- Upper half of a pool cleaner's flooded body; 20,000 a year. Datum: machine's middle on the floor; x across, y along travel, z up.
- Sits on the lower half's flange, 304.6 × 290.6 × 2.8, top at z 134.5; permanent joint. The stub of its gate stands out at x 0 on the -y edge.
- Roof underside at z 245.5. Water duct, 64.4 across at its root, at x 20, y 0, with four 4.2 screws on a 78 circle at 45 degrees.
- Pump screen: four screws on a 106 circle about the same axis, also at 45 degrees, seats at z 236.5.
- Floats: screws at x ±104.5, y ±62, seats at z 231.5.
- M17 connector with a flat at x -45, y 18; M5 cable clip at x -104.5, y 0, its nut held from turning.
- Lead clips at (-48, -52) and (-18, -74), seats at z 224.25.
- Handle brackets, both sides: screws at y ±46.5, z 185.5 and 229.5, seats at x ±155. Behind each, a sliding nut needs backing at x ±149.1, z 215, over y ±65.8.
- 100 N upward on each bracket. Trapped air must escape. Sun, chlorine, frost.

The part is a lid-shaped box with many fixing points, so I mould it in ASA, which keeps its strength in the sun, with walls of about 3 mm.

The end walls lean in by 21 degrees and the sides by less than 3, so the cavity lifts off the roof. Only the features of the side walls need slides: on each side four bosses for the handle bracket, a low rail that backs its nut, and the vents.

Seats under the roof are posts at the heights their neighbours need, all with cored holes for thread-forming screws. The cable clip's nut lies in a hexagonal pocket, so the screw is driven from above alone. The duct's hole is 65.4 across and chamfered below for the duct's rounded root.

At the bottom a 1.5 mm skirt drops round the lower flange. It centres the halves and hides the joint. A 7 mm vent sits in each side wall just above the flange, near the body's widest line. When the machine is rolled on its side in the water, air leaves there.

The model, in CadQuery:

```python
"""Upper shell."""

import math
import cadquery as cq

DRAFT = 0.6  # bores, pins and ribs
WALL_DRAFT = 1.0  # outer walls
WALL = 2.5  # face of the handle bracket, and the rail behind its nut
ROOT, SHELL_ROOT = 1.2, 1.5  # radii of the duct's root, and of the shell's inside corners
PILOT = 2.7
BOSS = 8
PUMP_X = 20  # axis of water duct and pump screen
PIVOT_Z = 215
SHELL_WALL, SHELL_CORNER = 3, 8
FLANGE_X, FLANGE_Y, FLANGE_Z, SKIRT = 154, 147, 134.5, 1.5
GATE_RELIEF = (12, 0.5)  # width and depth
EAVE_X, EAVE_Y = 149, 135.5  # upper walls at the flange
ROOF_X, ROOF_Y, ROOF_Z = 144, 92, 248.5
EAVE_Z, CEILING_Z = FLANGE_Z + SHELL_WALL, ROOF_Z - SHELL_WALL
VENT_D, VENT_Z, VENT_SINK = 7, 147.5, (11, 1.2)  # holes that let trapped air out, in a shallow recess
BLEED_D = 1.5
BLEED = (19, 157)
SOCKET_AT, SOCKET_D, SOCKET_FLAT = (-45, 18), 17, 7.8  # supply connector in the roof; a flat keeps it from turning
CLIP_BOSSES, CLIP_Z = [(-48, -52), (-18, -74)], 224.25  # P-clips under the roof
FLOAT_X = 104.5
FLOAT_SCREW_Y = 62
FLOAT_WEB = 14
ANCHOR_X, ANCHOR_D, ANCHOR_NUT, ANCHOR_BOSS = -FLOAT_X, 5, 8, (14, 5)  # screw of the floating cable's clip, and its nut's pocket under the roof
BRACKET_X = 162
BRACKET_SCREWS, BRACKET_BOSS_X = [(46.5, 229.5), (46.5, 185.5)], 155
SLOT_Y = 69
NUT_D = 10
NUT_X = BRACKET_X - WALL - NUT_D / 2 - 0.2
OUTLET_WALL = 2
DUCT_BORE = 60
MOUNT_R = 39
ROOF_HOLE_D = DUCT_BORE + 2 * OUTLET_WALL + 1.4  # chamfered from below, for the duct's root
SCREEN_TOP_Z = 236.5
SCREEN_EAR_R = 53
BOTH = (-1, 1)


def slope(degrees):
    return math.tan(math.radians(degrees))


def polar(r, degrees, x=0, y=0):
    return x + r * math.cos(math.radians(degrees)), y + r * math.sin(math.radians(degrees))


def pair(x, y):
    return [(-x, y), (x, y)]


def side(s):
    """A plane on side s (-1 or 1) whose own z points outward and whose own y points up."""
    return cq.Plane(origin=(0, 0, 0), xDir=(0, s, 0), normal=(s, 0, 0))


def post(d, z0, z1, draft=DRAFT):
    """A round feature that is d across at z0 and narrows toward z1; a negative draft widens it."""
    h = abs(z1 - z0)
    start, direction = cq.Vector(0, 0, z0), cq.Vector(0, 0, math.copysign(1, z1 - z0))
    if draft:
        return cq.Solid.makeCone(d / 2, d / 2 - h * slope(draft), h, start, direction)
    return cq.Solid.makeCylinder(d / 2, h, start, direction)


def rod(d, z0, z1):
    return post(d, z0, z1, 0)


def pilot(z0, z1):
    """The cored hole of a thread-forming screw, from its mouth at z0."""
    return post(PILOT + 0.2, z0, z1, 0.7)


def copies(solid, points, plane="XY"):
    """The solid, repeated at each point of the plane."""
    return cq.Workplane(plane).pushPoints(points).eachpoint(lambda loc: solid.moved(loc), True)


def flatted(plane, r, flat):
    """A circle with a flat at y = -flat."""
    x = math.sqrt(r**2 - flat**2)
    return plane.moveTo(-x, -flat).threePointArc((0, r), (x, -flat)).close()


def socket_hole(z0, z1):
    """The hole of a panel connector, with its flat; it narrows from z1 down to z0."""
    r, flat = SOCKET_D / 2 + 0.15, SOCKET_FLAT + 0.15
    inset = (z1 - z0) * slope(WALL_DRAFT)
    hole = flatted(cq.Workplane("XY", origin=(*SOCKET_AT, z0)), r - inset, flat - inset)
    return flatted(hole.workplane(offset=z1 - z0), r, flat).loft(ruled=True)


def hexagon(plane, flats):
    """A hexagon of the given width across flats, with a corner on +x."""
    return plane.polygon(6, flats / math.cos(math.radians(30)))


def pad(x, y, corner, h):
    """A rounded rectangle (half x, half y) that rises by h from the skirt's edge, with draft."""
    inset = h * slope(WALL_DRAFT)
    bottom = cq.Sketch().rect(2 * x, 2 * y).vertices().fillet(corner)
    top = cq.Sketch().rect(2 * (x - inset), 2 * (y - inset)).vertices().fillet(corner - inset)
    return (
        cq.Workplane("XY", origin=(0, 0, FLANGE_Z - SHELL_WALL))
        .placeSketch(bottom, top.moved(cq.Location(cq.Vector(0, 0, h))))
        .loft(ruled=True)
    )


def hopper(levels, corner):
    """A solid through two rectangles (z, half x, half y), with rounded corners."""
    (z0, x0, y0), (z1, x1, y1) = levels
    return (
        cq.Workplane("XY", origin=(0, 0, z0))
        .rect(2 * x0, 2 * y0)
        .workplane(offset=z1 - z0)
        .rect(2 * x1, 2 * y1)
        .loft(ruled=True)
        .edges("not #Z")
        .fillet(corner)
    )


def upper_wall_x(z):
    return EAVE_X + (ROOF_X - EAVE_X) * (z - EAVE_Z) / (ROOF_Z - EAVE_Z)


SCREEN_EARS = [polar(SCREEN_EAR_R, a, PUMP_X) for a in (45, 135, 225, 315)]
FLOAT_SCREWS = [p for t in BOTH for p in pair(FLOAT_X, t * FLOAT_SCREW_Y)]
MOUNT_HOLES = [polar(MOUNT_R, a, PUMP_X) for a in (45, 135, 225, 315)]
BRACKET_HOLES = [p for at in BRACKET_SCREWS for p in pair(*at)]


def upper_room():
    lean = (EAVE_Y - ROOF_Y) / (ROOF_Z - EAVE_Z)
    levels = [(z, upper_wall_x(z) - SHELL_WALL, EAVE_Y - lean * (z - EAVE_Z) - SHELL_WALL * math.hypot(1, lean)) for z in (FLANGE_Z, CEILING_Z)]
    return hopper(levels, SHELL_CORNER - SHELL_WALL).faces(">Z").edges().fillet(SHELL_ROOT)


shell = hopper([(EAVE_Z, EAVE_X, EAVE_Y), (ROOF_Z, ROOF_X, ROOF_Y)], SHELL_CORNER).faces(">Z").edges().fillet(4)

# flange, whose skirt takes the lower shell
shell = shell.union(pad(FLANGE_X, FLANGE_Y, 4, 2 * SHELL_WALL))
shell = shell.cut(pad(FLANGE_X - SKIRT, FLANGE_Y - SKIRT, 2.5, SHELL_WALL))

# a relief in the skirt, for what is left of the lower shell's gate
shell = shell.cut(pad(GATE_RELIEF[0] / 2, GATE_RELIEF[1], 0.4, SHELL_WALL).translate((0, SKIRT - FLANGE_Y, 0)))

for s in BOTH:  # bosses of the handle bracket and a rail behind its nut
    rail = (
        cq.Workplane(side(s))
        .workplane(offset=ROOF_X)
        .center(0, PIVOT_Z)
        .box(2 * SLOT_Y - 4, WALL, NUT_X - NUT_D / 2 - 0.2 - ROOF_X, centered=(True, True, False))
    )
    shell = shell.union(copies(post(BOSS, ROOF_X - 1, BRACKET_BOSS_X), BRACKET_HOLES, side(s))).union(rail)

shell = shell.cut(upper_room())

for s in BOTH:
    shell = (
        shell.cut(copies(pilot(BRACKET_BOSS_X, ROOF_X - 4), BRACKET_HOLES, side(s)))
        .cut(copies(post(VENT_D, EAVE_X, ROOF_X - 1, WALL_DRAFT), [(0, VENT_Z)], side(s)))
        .cut(copies(post(VENT_SINK[0], EAVE_X, upper_wall_x(VENT_Z) - VENT_SINK[1], WALL_DRAFT), [(0, VENT_Z)], side(s)))
        .cut(copies(rod(BLEED_D, ROOF_X - 1, EAVE_X), [(s * BLEED[0], BLEED[1])], side(s)))
    )

# the screen hangs on bosses, and water also passes over its rim
shell = (
    shell.union(copies(post(BOSS - 1, CEILING_Z, SCREEN_TOP_Z), SCREEN_EARS))
    .cut(copies(pilot(SCREEN_TOP_Z, CEILING_Z), SCREEN_EARS))
    .cut(copies(post(ROOF_HOLE_D, CEILING_Z, ROOF_Z, -WALL_DRAFT), [(PUMP_X, 0)]))
    .cut(copies(post(ROOF_HOLE_D + 2 * ROOT, CEILING_Z, CEILING_Z + 2 * ROOT, 45), [(PUMP_X, 0)]))
    .cut(copies(rod(4.5, CEILING_Z, ROOF_Z), MOUNT_HOLES))
)

shell = (
    shell.union(copies(post(BOSS - 0.5, CEILING_Z, CLIP_Z), CLIP_BOSSES))
    .cut(copies(pilot(CLIP_Z, CEILING_Z), CLIP_BOSSES))
    .union(copies(post(BOSS - 0.5, CEILING_Z, CEILING_Z - FLOAT_WEB), FLOAT_SCREWS))
    .cut(copies(pilot(CEILING_Z - FLOAT_WEB, CEILING_Z), FLOAT_SCREWS))
    .cut(socket_hole(CEILING_Z, ROOF_Z))
)

# pocket of the cable clip's nut
pocket = hexagon(
    cq.Workplane("XY", origin=(ANCHOR_X, 0, CEILING_Z - ANCHOR_BOSS[1])),
    ANCHOR_NUT + 0.2 + 2 * ANCHOR_BOSS[1] * slope(DRAFT),
)
pocket = hexagon(pocket.workplane(offset=ANCHOR_BOSS[1]), ANCHOR_NUT + 0.2).loft(ruled=True)
anchor = copies(post(ANCHOR_BOSS[0], CEILING_Z, CEILING_Z - ANCHOR_BOSS[1]), [(ANCHOR_X, 0)]).cut(pocket)
shell = shell.union(anchor).cut(copies(rod(ANCHOR_D + 0.3, CEILING_Z, ROOF_Z), [(ANCHOR_X, 0)]))

# foot of the upper walls, on the flange
foot = cq.selectors.BoxSelector((-EAVE_X - 1, -EAVE_Y - 1, EAVE_Z - 0.01), (EAVE_X + 1, EAVE_Y + 1, EAVE_Z + 0.01))
shell = shell.edges(foot).fillet(SHELL_ROOT)

result = shell
```
